We need the lid of a servo gearbox, which also fixes the servo to its frame. Datum: rim z = 0, +z outward, y lengthwise from centre; mm.

- Case: outline 39.85 x 19.85. Its lip enters 1.3, with crush ribs reaching 38.03 x 18.03. Four thread-forming screws on 35.2 x 15.2 enter 6 deep.
- At y 10.1: bearing ring 10 x 2.5 from z 10, shaft 6, wheel 17.3 across up to z 6.8. A lug on it, 2.4 wide, reaches radius 7.2 up to z 9.2; stop it 97° either side of +y.
- Pin 1.5 at y -1.05 ends at z 11.2; its wheel is 15.5 across, z 7.2 to 9.7.
- Pin 1.2 at y -10.65 ends at z 11.5; its gear is 16.2 across up to z 1.85, 10 up to 4.9 and 5.4 up to 9.7.
- An arm turns beyond z 13.7.
- Frame: seat at z 2.7, opening 41 long, 4.4 grommets on 49 x 10.

Loads: 0.69 N m on the stops, 185 N on the bearing. 50,000 a year.

The lid locates a bearing and two pins and takes the stop load, so it is one moulding in glass-filled nylon, with 0.95 mm walls and a 1.1 mm roof.

The roof slopes down to 7.3 mm at the motor end, where the wheel is low. A hump rises over the higher wheel's edge and the short pin's socket. A 12.6 mm tower holds the bearing between eight crush ribs, 0.05 mm tight on the diameter, so the seat need not be exact all round.

The lug meets two 1.3 mm walls between radii of 5.2 and 7.2 mm, with 0.69 / 0.0062 = 111 N. Each wall has a gusset behind it.

The flanges are 2.4 mm thick, and their grommet holes open to the ends. The blend on the frame side stops at 40.95 mm, so the flange still lies flat over a 41 mm opening.

The model, in CadQuery:

```python
"""Gear cover."""

import math
import cadquery as cq

CASE_L, CASE_W, CASE_H = 40.2, 20.2, 20.3
CASE_CORNER = 1.2
DRAFT = 0.5
SEAM_L, SEAM_W = (size - 2 * CASE_H * math.tan(math.radians(DRAFT)) for size in (CASE_L, CASE_W))
POST_X = 7.6
POST_Y = 17.6
CRUSH_D = 0.8
STAGE_3 = (0.42, 10, 36, 0.2, -0.34, 5.2, 15.5, 14.36, 0.1)
MIDDLE_CENTRES, LAST_CENTRES = 9.6, 11.15  # with the shifts
OUTPUT_Y = 10.1
CENTRE_Y = OUTPUT_Y - LAST_CENTRES
SHORT_Y = CENTRE_Y - MIDDLE_CENTRES
OVERTRAVEL = 7
END_PLAY = 0.1
FACE_GAP = 0.4  # between wheels that overlap; 0.2 is left when both use up their end play
GEAR_1_AT, GEAR_1_FACE = -0.55, 0.8
GEAR_2_AT, GEAR_2_FACE = GEAR_1_AT + GEAR_1_FACE + FACE_GAP + END_PLAY, 1.1
GEAR_3_AT, GEAR_3_FACE, GEAR_TOP = GEAR_2_AT + GEAR_2_FACE + FACE_GAP, 2.5, 9.7
GEAR_3_L = GEAR_TOP - GEAR_3_AT
CENTRE_PIN, SHORT_PIN = (1.5, 16, -4.8), (1.2, 10, 1.5)
PIN_BOSS_D = 3.8
PIN_ROOM = 0.1
SLIP_FIT = 0.01
UPPER_BEARING, UPPER_AT = (6, 10, 2.5), 10.0  # MR106
SEAT_PLAY, SEAT_TIGHT, SEAT_RIBS, RING_RELIEF = 0.06, 0.05, 8, 0.2
OUTPUT_AT = GEAR_3_AT
OUTPUT_FACE = GEAR_3_L - GEAR_3_FACE - FACE_GAP
SHOULDER_D = 6.4
LUG_W = 2.4
COVER_H, COVER_WALL, ROOF_T, ROOF_EDGE = 11.8, 0.95, 1.1, 0.5
ROOF_LOW, ROOF_KNEE_Y, ROOF_END_Y, ROOF_END = 7.3, -0.5, 15.3, 9.6
HUMP_H, HUMP_W, HUMP_FRONT_Y, HUMP_BACK_Y = 12.6, 16.4, -13.4, -2.2
HUMP_FOOT_W, HUMP_FOOT_Y = 17.8, -16.2
LABEL_RIM, FIELD_W, FIELD_Y, RECESS = 0.8, 16.4, (0.4, 14.6), 0.15
TOWER_D, TOWER_H, TOWER_HOLE = 12.6, 13.4, 6.6
CAP_D, CAP_H, CAP_DIMPLE = 6.6, 12.3, 4.2
FLANGE_L, FLANGE_AT, FLANGE_T, FLANGE_CORNER, FLANGE_ROOT, FLANGE_BLEND = 53.8, 2.7, 2.4, 1.2, 0.7, 0.5
MOUNT_L, MOUNT_W, MOUNT_HOLE, MOUNT_SLOT = 49, 10, 4.4, 2.4  # standard servo hole pattern
EJECTOR_Y, EJECTOR_D = 22.3, 2.4
COVER_POST_R, COVER_PILOT = 1.7, 1.6
STOP_T, GUSSET_X, GUSSET = 1.3, 6.6, (0.9, 3.4)  # the end stops and the gussets behind them
COVER_PILOT_DEPTHS = (6.4, 9.0)  # at the motor end and at the lead end
CORNERS = [(sx, sy) for sx in (-1, 1) for sy in (-1, 1)]


def disc(diameter, z, x=0.0, y=0.0):
    return cq.Workplane("XY", origin=(x, y, z)).circle(diameter / 2)


def panel(width, y0, y1, corner, z):
    return (
        cq.Sketch()
        .rect(width, y1 - y0)
        .vertices()
        .fillet(corner)
        .reset()
        .moved(cq.Location((0, (y0 + y1) / 2, z)))
    )


def bearing_seat(outside, width, z, y=0.0):
    """The seat of an outer ring, with its crush ribs."""
    ribs = (
        cq.Workplane("XY", origin=(0, y, z))
        .polarArray((outside - SEAT_TIGHT + CRUSH_D) / 2, 180 / SEAT_RIBS, 360, SEAT_RIBS)
        .circle(CRUSH_D / 2)
        .extrude(width)
    )
    return disc(outside + SEAT_PLAY, z, y=y).extrude(width).cut(ribs)


def room_outline(width, length, post, z, grow=0.0, corner=0.4):
    """The inside of a case half, between its four corner posts."""
    return (
        cq.Sketch()
        .rect(width + 2 * grow, length + 2 * grow)
        .push([(sx * (POST_X + post), sy * (POST_Y + post)) for sx, sy in CORNERS])
        .rect(4 * post - 2 * grow, 4 * post - 2 * grow, mode="s")
        .reset()
        .vertices(">X or <X or >Y or <Y")
        .fillet(corner + grow)
        .reset()
        .vertices(cq.selectors.BoxSelector((-POST_X, -POST_Y, -1), (POST_X, POST_Y, 1)))
        .fillet(post - grow)
        .reset()
        .moved(cq.Location((0, 0, z)))
    )


def cover_room(z, grow=0.0):
    return room_outline(SEAM_W - 2 * COVER_WALL, SEAM_L - 2 * COVER_WALL, COVER_POST_R, z, grow)


POSTS = [(sx * POST_X, sy * POST_Y) for sx, sy in CORNERS]


def roof_side(drop):
    """The cover from the side: a long slope over the motor, a flat, and a short slope behind the shaft."""
    end = SEAM_L / 2
    return (
        cq.Workplane("YZ")
        .polyline([(-end, 0), (end, 0), (end, ROOF_END - drop), (ROOF_END_Y, COVER_H - drop),
                   (ROOF_KNEE_Y, COVER_H - drop), (-end, ROOF_LOW - drop)])
        .close()
        .extrude(SEAM_W, both=True)
        .edges("|X and >Z")
        .fillet(6)
    )


def hump_sections(wall):
    return [panel(HUMP_FOOT_W - 2 * wall, HUMP_FOOT_Y + 1.2 * wall, HUMP_BACK_Y + 0.8 - wall, 0.6, ROOF_LOW),
            panel(HUMP_W - 2 * wall + 0.3 * bool(wall), HUMP_FRONT_Y + 0.6 * wall, HUMP_BACK_Y - wall, 0.6, HUMP_H - wall - RECESS * bool(wall))]


def flange_roots(z, radius, way):
    """The blends between the flanges' faces at z, which look along way, and the end walls."""
    half_width = SEAM_W / 2 - CASE_CORNER
    rounds = (
        cq.Workplane("YZ")
        .pushPoints([(end * (SEAM_L / 2 + radius - 0.08), z + way * (radius + 0.01)) for end in (-1, 1)])
        .circle(radius)
        .extrude(half_width, both=True)
    )
    return (
        cq.Workplane("YZ")
        .center(0, z + way * radius / 2)
        .rect(SEAM_L + 2 * radius - 0.3, radius)
        .extrude(half_width, both=True)
        .cut(rounds)
    )


def end_stops(z):
    """Two walls, each with a gusset, that the lug meets beyond the ends of its travel."""
    gusset = (
        cq.Workplane("XY")
        .box(*GUSSET, COVER_H, centered=(True, False, False))
        .translate((GUSSET_X, -GUSSET[1], 0))
    )
    return (
        cq.Workplane("XY")
        .box(SEAM_W / 2, STOP_T, COVER_H, centered=False)
        .translate((SHOULDER_D / 2, -STOP_T, 0))
        .union(gusset)
        .translate((0, -LUG_W / 2, 0))
        .rotate((0, 0, 0), (0, 0, 1), -OVERTRAVEL)
        .translate((0, OUTPUT_Y, z))
        .mirror("YZ", union=True)
    )


room = (
    cq.Workplane("XY")
    .placeSketch(cover_room(0), cover_room(COVER_H, -COVER_H * math.tan(math.radians(DRAFT))))
    .loft(ruled=True)
    .intersect(roof_side(ROOF_T))
    .union(cq.Workplane("XY").placeSketch(*hump_sections(ROOF_T)).loft())
)
# Pin sockets, bearing seat and the two end stops stand into it
for y in (CENTRE_Y, SHORT_Y):
    room = room.cut(disc(PIN_BOSS_D, GEAR_TOP + END_PLAY, y=y).extrude(3))
room = (
    room.cut(disc(TOWER_D, UPPER_AT, y=OUTPUT_Y).extrude(3))
    .cut(end_stops(OUTPUT_AT + OUTPUT_FACE + FACE_GAP))
    .union(disc(UPPER_BEARING[1] + 0.4, 0, y=OUTPUT_Y).extrude(UPPER_AT))
    .union(disc(STAGE_3[6] + FACE_GAP, 0, y=CENTRE_Y).circle((PIN_BOSS_D + 0.2) / 2).extrude(UPPER_AT))
)

# Shell with its sloped roof, gear hump, shaft tower and the cap over the centre pin
cover = (
    cq.Workplane("XY")
    .placeSketch(panel(SEAM_W, -SEAM_L / 2, SEAM_L / 2, CASE_CORNER - 0.2, 0))
    .extrude(COVER_H, taper=DRAFT)
    .intersect(roof_side(0))
)
cover = (
    cover.edges()
    .filter(lambda e: e.BoundingBox().zmin > ROOF_LOW - 1)
    .filter(lambda e: max(abs(e.Center().x) - SEAM_W / 2, abs(e.Center().y) - SEAM_L / 2) > -1)
    .fillet(ROOF_EDGE)
)
field = cq.Workplane("XY").placeSketch(panel(FIELD_W, *FIELD_Y, 0.8, COVER_H)).extrude(-RECESS)
cover = (
    cover.cut(field)
    .union(disc(CAP_D, COVER_H - ROOF_T, y=CENTRE_Y).extrude(CAP_H - COVER_H + ROOF_T, taper=2))
    .edges(">Z")
    .fillet(0.2)
    .cut(disc(CAP_DIMPLE, CAP_H, y=CENTRE_Y).extrude(-2 * RECESS, taper=30))
)
hump = cq.Workplane("XY").placeSketch(*hump_sections(0)).loft().edges(">Z").fillet(0.4)
label = (
    cq.Workplane("XY")
    .placeSketch(panel(HUMP_W - 2 * LABEL_RIM, HUMP_FRONT_Y + LABEL_RIM, HUMP_BACK_Y - LABEL_RIM, 0.4, HUMP_H))
    .extrude(-RECESS)
)
cover = (
    cover.union(hump)
    .cut(label)
    .union(disc(TOWER_D, COVER_H - ROOF_T, y=OUTPUT_Y).extrude(TOWER_H - COVER_H + ROOF_T, taper=2))
    .edges(">Z")
    .fillet(ROOF_EDGE)
)

# Flanges with four open holes
flange_w = SEAM_W - 2 * FLANGE_AT * math.tan(math.radians(DRAFT))
flange = (
    cq.Workplane("XY")
    .placeSketch(panel(flange_w, -FLANGE_L / 2, FLANGE_L / 2, FLANGE_CORNER, FLANGE_AT))
    .extrude(FLANGE_T, taper=DRAFT)
    .edges(">Z")
    .fillet(0.3)
)
cover = cover.union(flange)
for z, radius, way in ((FLANGE_AT, FLANGE_ROOT, -1), (FLANGE_AT + FLANGE_T, FLANGE_BLEND, 1)):
    cover = cover.union(flange_roots(z, radius, way))
mount_holes = (
    cq.Workplane("XY", origin=(0, 0, FLANGE_AT))
    .rarray(MOUNT_W, MOUNT_L, 2, 2)
    .circle(MOUNT_HOLE / 2)
    .extrude(FLANGE_T)
)
mount_slots = (
    cq.Workplane("XY", origin=(0, 0, FLANGE_AT))
    .rarray(MOUNT_W, FLANGE_L, 2, 2)
    .rect(MOUNT_SLOT, FLANGE_L - MOUNT_L)
    .extrude(FLANGE_T)
)
cover = cover.cut(mount_holes).cut(mount_slots)
for y in (-EJECTOR_Y, EJECTOR_Y):
    cover = cover.cut(disc(EJECTOR_D, FLANGE_AT, y=y).extrude(0.1))

# Inside
_, outside, width = UPPER_BEARING
cover = (
    cover.cut(room)
    .cut(bearing_seat(outside, width, UPPER_AT, OUTPUT_Y))
    .cut(disc(outside + 0.3, UPPER_AT, y=OUTPUT_Y).extrude(0.4, taper=30))
    .cut(disc(outside - 1.2, UPPER_AT + width, y=OUTPUT_Y).extrude(RING_RELIEF / 2))
    .cut(disc(TOWER_HOLE, UPPER_AT, y=OUTPUT_Y).extrude(TOWER_H))
)
for y, (d, length, start) in ((CENTRE_Y, CENTRE_PIN), (SHORT_Y, SHORT_PIN)):
    cover = cover.cut(disc(d + SLIP_FIT, GEAR_TOP, y=y).extrude(start + length + PIN_ROOM - GEAR_TOP))
    cover = cover.cut(disc(d + 0.6, GEAR_TOP, y=y).extrude(0.35, taper=45))
for x, y in POSTS:
    cover = cover.cut(disc(COVER_PILOT + 0.1, 0, x, y).extrude(COVER_PILOT_DEPTHS[y > 0], taper=DRAFT))

result = cover
```
